This nose piece closes the propeller end of a thruster's 50.8 mm can and carries shaft, seals and duct, at 3.0 MPa in the sea; 280 are needed a year. From the can's end face, inward positive, the can's bore is 44 mm to 7.9 and 43 mm beyond 9.1, with holes for two opposite M3 screws at 6. The 6 mm shaft runs in a 19 x 6 mm bearing at −13 to −7, held by a motor mount of 18.9 mm, which widens to 33.9 mm at 12 and has two dimples for M3 set screws at 15, in line with the can's screws. Two shaft seals, 16 x 5 and 19 x 7 mm, sit outboard of the bearing, the larger on a 1.5 mm support ring. Between bearing and inner seal lie the shaft's circlip, 11 mm across and right behind the bearing, and a 14.8 x 0.8 mm leak probe, whose two wires go inward through a 3 mm slot in the mount; the slot's inner end is centred 12.5 mm from the axis, at 45° to the can's screws. Four 4 mm rods at −26 hold the duct. The propeller's hub begins at −37.

Bearing and seals must share one axis, so everything is turned in one piece of 6061 and then anodised. The spigot carries a 39 x 2 mm O-ring behind the screws, where the can's bore is narrow.

A web 3 mm thick with a 7 mm hole divides wet side from dry. Outside it, a 16 mm bore takes the inner seal; a step to 19 mm takes the support ring and outer seal. Inside it lie a 2 mm deep recess for the probe, the bearing's shoulder and a 34 mm pocket for the mount. Two radial M3 holes lock the mount. The probe's wires leave by a 3 mm hole beside the bearing.

The outside tapers in a shallow curve to about 28 mm at −34, 3 mm short of the propeller. The rods' holes start in 5 mm spot faces, so the drill begins square on the slope. They stop 1.5 mm from the outer seal's bore, which leaves 6 mm of bond. Their ends must be milled flat, as drawn: a drill's point is 1.2 mm long and would leave only 0.3 mm.

The model, in FreeCAD:

```python
"""Cone."""

import math

import FreeCAD as App
import Part
from FreeCAD import Vector

PITCH = {2: 0.4, 2.5: 0.45, 3: 0.5, 4: 0.7, 5: 0.8, 6: 1, 8: 1.25, 10: 1.5}
GLAND_W, GLAND_DEPTH = 2.7, 1.55  # groove for a 2 mm cord
CAN_R = 50.8 / 2
CAN_BORE_R = 21.5
MOUTH_R, MOUTH_Z = 22, 7.9  # the cone's O-ring passes the screw holes unsqueezed
PLUG_R, NECK_R = CAN_BORE_R - 0.05, MOUTH_R - 0.05  # the spigot beyond the can's mouth, and within it
GROOVE_R = CAN_BORE_R - GLAND_DEPTH - 0.05
CONE_SCREW_Z, CONE_TAP, CONE_L, CONE_TIP_R, CONE_TOP = 6, 6, 34, 14, 18.7
CONE_GROOVE_Z = 9.2
INNER_SEAL, OUTER_SEAL, SEAL_Z = (16, 5), (19, 7), -19.5  # outside and width; the inner one bears on a web, and grease fills the room between
SEAL_STEP_Z = SEAL_Z - INNER_SEAL[1] - 0.5
BEARING_626, BEARING_Z = (6, 19, 6, 10.2), -13  # bore, outside, width, inner ring
MOUNT_R = 17
MOUNT_Z = 12
LOCK_Z = 15
PROBE_ANGLE = 45
PROBE_R = 12.5
PROBE_WAY = 3
PROBE_ROOM = 2
CONE_RIM = 2
ROD_Z = -26
ROD_FROM = 11
ROD_ANGLE = 65
ROD_HOLE = 4.05
ROD_SPOT_D, ROD_SPOT_R = 5, 17  # each rod's hole starts square in a spot face, which its epoxy fills
SEAT_R = BEARING_626[1] / 2
CONE_SPIGOT = [(PLUG_R - 0.8, CONE_TOP), (PLUG_R, CONE_TOP - 0.8), (PLUG_R, MOUTH_Z + 0.5), (NECK_R, MOUTH_Z), (NECK_R, 0), (CAN_R - 0.3, 0), (CAN_R, -0.3), (CAN_R, -6)]
CONE_BULGE = 90
CONE_NOSE = [(CAN_R, -6), (CONE_TIP_R + 0.4, 1 - CONE_L, CONE_BULGE), (CONE_TIP_R - 1, -CONE_L)]
CONE_INSIDE = [(MOUNT_R + CONE_RIM, CONE_TOP), (MOUNT_R, CONE_TOP - CONE_RIM), (MOUNT_R, MOUNT_Z - 0.5), (SEAT_R + 0.5, MOUNT_Z - 0.5), (SEAT_R, MOUNT_Z - 1),
               (SEAT_R, BEARING_Z), (7.5, BEARING_Z), (7.5, BEARING_Z - 3.5)]
CONE_SEAL_BORE = [(OUTER_SEAL[0] / 2 + 0.3, -CONE_L), (OUTER_SEAL[0] / 2, 0.5 - CONE_L), (OUTER_SEAL[0] / 2, SEAL_STEP_Z),
                  (INNER_SEAL[0] / 2 + 0.2, SEAL_STEP_Z), (INNER_SEAL[0] / 2, SEAL_STEP_Z + 0.5), (INNER_SEAL[0] / 2, SEAL_Z)]
WEB_D, WEB_Z = 7, CONE_INSIDE[-1][1]
X, Y, Z = Vector(1, 0, 0), Vector(0, 1, 0), Vector(0, 0, 1)


def radial(angle, r, z):
    """On a thruster, r from its axis, with z pointing outward."""
    return App.Placement(Vector(), App.Rotation(Z, angle)) * App.Placement(Vector(r, 0, z), App.Rotation(Y, 90))


ROD_ANGLES = [ROD_ANGLE + 90 * k for k in range(4)]
CROSS = (90, 270)  # angles of the can's screws and of the mount's locking screws
PROBE_HOLE = App.Placement(Vector(), App.Rotation(Z, PROBE_ANGLE)) * App.Placement(X * PROBE_R, App.Rotation())


def section(points):
    """A closed outline; a third number makes an arc of that radius to its point, clockwise if positive."""
    edges = []
    for a, b in zip(points, [*points[1:], points[0][:2]]):
        if a[:2] == b[:2]:
            continue
        start, end = Vector(a[0], 0, a[1]), Vector(b[0], 0, b[1])
        if len(b) > 2:
            chord = end - start
            sagitta = abs(b[2]) - math.sqrt(b[2] ** 2 - (chord.Length / 2) ** 2)
            left = Vector(-chord.z, 0, chord.x).normalize()
            middle = (start + end) * 0.5 + left * math.copysign(sagitta, b[2])
            edges.append(Part.Arc(start, middle, end).toShape())
        else:
            edges.append(Part.LineSegment(start, end).toShape())
    return Part.Face(Part.Wire(edges))


def turned(points):
    return section(points).revolve(Vector(), Z, 360)


def drilled(size, depth):
    """Full-diameter depth of the tap drill under a blind thread."""
    return round(depth + 1.6 * PITCH[size], 1)


def sunk(d, depth, place):
    return Part.makeCylinder(d / 2, depth, Vector(0, 0, -depth)).transformed(place.toMatrix())


def tapped(size, depth, place):
    """A blind thread below the placement's z = 0."""
    return [sunk(size, depth, place), sunk(size - PITCH[size], drilled(size, depth), place)]


def band(r0, r1, z0, z1):
    return [(r0, z0), (r1, z0), (r1, z1), (r0, z1)]


cone = turned([*CONE_SPIGOT, *CONE_NOSE[1:], *CONE_SEAL_BORE, (WEB_D / 2, SEAL_Z), (WEB_D / 2, WEB_Z), *CONE_INSIDE[::-1]])
cone = cone.cut(turned(band(GROOVE_R, CAN_R, CONE_GROOVE_Z, CONE_GROOVE_Z + GLAND_W)))
cone = cone.cut(turned(band(WEB_D / 2, PROBE_R, WEB_Z, WEB_Z + PROBE_ROOM))).removeSplitter()

holes = [sunk(PROBE_WAY, MOUNT_Z - WEB_Z, PROBE_HOLE * App.Placement(Z * MOUNT_Z, App.Rotation()))]
for a in CROSS:
    holes += tapped(3, CONE_TAP, radial(a, NECK_R, CONE_SCREW_Z))
    holes.append(sunk(3, 6, radial(a, PLUG_R, LOCK_Z)))
for a in ROD_ANGLES:
    place = radial(a, CAN_R, ROD_Z)
    holes.append(sunk(ROD_SPOT_D, CAN_R - ROD_SPOT_R, place))
    holes.append(sunk(ROD_HOLE, CAN_R - ROD_FROM, place))
for hole in holes:
    cone = cone.cut(hole)

result = cone.removeSplitter()
Part.show(result)
```
